Behind this lid sits the last motor of a robot arm, inside a wrist that pitches between the cheeks of a fork.

- Seat: a flat casting face about 74 × 75 mm, 38 mm behind the pitch axis
- Opening, from the face's centre: −22 to 26 mm across, −22 to 28 mm up
- Four M3 threads at −27 and 30 across, ±30 up
- The fork's web is 74 mm from the pitch axis and must never be touched
- Three screws have a Ø4 shoulder, 3 mm from casting to head, and heads 1.8 mm high. The fourth, at (−27, −30), is plain and must earth the lid through a washer
- Foam seal, 1 mm when closed
- IP65; removed for motor service
- 800 a year

A flat opening on a flat face asks for no more than a flat lid. It is laser-cut from 5052 aluminium, which conducts for the earthing and adds little weight at the end of the arm.

The screws' 3 mm shoulder less 1 mm of seal fixes the sheet at 2 mm. An outline of 70 × 70 mm with 5 mm corners stays inside the face and overlaps the opening by 7 mm or more.

The outer surface is 38 + 1 + 2 = 41 mm behind the pitch axis. Its edge, 35 mm up, swings on √(41² + 35²) = 54 mm, so the fork's web at 74 mm is far off.

Three holes are 4.5 mm, to pass the shoulders. The one at (−27, −30) is 3.4 mm for the plain screw, and the paint is masked there so that the washer meets bare metal.

The part in build123d (millimetres):

```python
"""Wrist lid, laid flat: x is the brief's across and y its up, from the face's centre. z = 0 is the outer surface; z = 2 lies on the seal and is masked for the washer."""

import math
from collections import namedtuple
from build123d import *

def polar(r, angle, at=(0, 0)):
    return at[0] + r * math.cos(math.radians(angle)), at[1] + r * math.sin(math.radians(angle))


def grid(us, vs):
    return [(u, v) for u in us for v in vs]


def oblong(u0, u1, v0, v1, r):
    """A rectangle with round corners. Every outline is such a list of arcs (u, v, radius), anticlockwise; a negative radius is hollow."""
    return [(u1 - r, v0 + r, r), (u1 - r, v1 - r, r), (u0 + r, v1 - r, r), (u0 + r, v0 + r, r)]


CoverScrew = namedtuple("CoverScrew", "head head_h shoulder thread slot")
COVER_SCREW = {3: CoverScrew(7, 1.8, 4, 4.5, 0.8), 4: CoverScrew(8.5, 2.4, 5.5, 6, 1), 6: CoverScrew(13, 3.1, 8, 9, 1.6)}
GASKET_HOLE, LID_HOLE, COVER_HOLE = ({m: size.shoulder + play for m, size in COVER_SCREW.items()} for play in (-0.5, 0.5, 0.9))
CLEAR = {3: 3.4, 4: 4.5, 5: 5.5, 6: 6.6, 8: 9}
THIN_LID_T = 2
WRIST_LID = oblong(-35, 35, -35, 35, 5)
WRIST_SCREWS = grid((-27, 30), (-30, 30))
PLANES = {"X": Plane.YZ, "Y": Plane.XZ, "Z": Plane.XY}
CUT = Mode.SUBTRACT


def point(axis, level, at=(0, 0)):
    place = list(at)
    place.insert("XYZ".index(axis[-1]), level)
    return Vector(*place)


def way(side):
    return point(side, -1 if side[0] == "-" else 1)


def plane(axis, level):
    return Plane(point(axis, level), PLANES[axis].x_dir, PLANES[axis].z_dir)


def seat(side, level, at=(0, 0), turn=0):
    """A place whose z looks toward that side and whose x is turned from u toward v."""
    return Plane(point(side, level, at), point(side, 0, polar(1, turn)), way(side)).location


def arc_points(arcs, inset=0, least=3):
    """Start, middle and end of each arc of an outline; an inset leaves its corners no sharper than least."""
    normals = [math.degrees(math.atan2(b[1] - a[1], b[0] - a[0]) - math.acos((a[2] - b[2]) / math.dist(a[:2], b[:2]))) for a, b in zip(arcs, arcs[1:] + arcs[:1])]
    bends = []
    for k, (u, v, r) in enumerate(arcs):
        start = normals[k - 1]
        sweep = (normals[k] - start) % 360 - (360 if r < 0 else 0)
        radius = max(r - inset, min(r, least)) if r > 0 else r - inset
        centre = polar((r - inset - radius) / math.cos(math.radians(sweep / 2)), start + sweep / 2, (u, v))
        bends.append([polar(radius, start + sweep * share, centre) for share in (0, 0.5, 1)])
    return bends


def outline(arcs, inset=0):
    """The face inside arcs that are joined by their tangents."""
    if len(arcs) == 1:
        return Face(Wire.make_circle(arcs[0][2] - inset, Plane((*arcs[0][:2], 0))))
    bends = arc_points(arcs, inset)
    return Face(Wire([edge for a, b in zip(bends, bends[1:] + bends[:1]) for edge in (Edge.make_three_point_arc(*a), Edge.make_line(a[2], b[0]))]))


def prism(axis, arcs, start, end, inset=0, draft=0, edge=0, mode=Mode.ADD, bevel=False):
    """An extruded outline, with draft toward its end and a rounded or bevelled edge there."""
    with BuildPart(mode=Mode.PRIVATE) as tool:
        extrude(outline(arcs, inset), amount=abs(end - start), dir=(0, 0, 1), taper=draft)
        if edge:
            (chamfer if bevel else fillet)(tool.faces().sort_by(Axis.Z)[-1].edges(), edge)
    onward = PLANES[axis].z_dir.dot(point(axis, end - start)) > 0
    add(plane(axis, start).location * (tool.part if onward else tool.part.mirror(Plane.XY)), mode=mode)


def rod(axis, d, start, end, places=((0, 0),), mode=Mode.ADD):
    with Locations(*[seat("+" + axis, (start + end) / 2, at, 97) for at in places]):
        Cylinder(d / 2, abs(end - start), mode=mode)


def lid_holes(m, screws):
    return [(CLEAR[m], screws[:1]), (LID_HOLE[m], screws[1:])]


arcs = WRIST_LID
thickness = THIN_LID_T
holes = lid_holes(3, WRIST_SCREWS)
windows = ()
inset = 0
limit = None

with BuildPart() as sheet:
    prism("Z", arcs, 0, thickness, inset)
    for window in windows:
        prism("Z", window, 0, thickness, mode=CUT)
    for d, places in holes:
        rod("Z", d, 0, thickness, places, CUT)
    if limit:
        split(bisect_by=Plane.YZ.offset(limit), keep=Keep.BOTTOM)

result = sheet.part
```
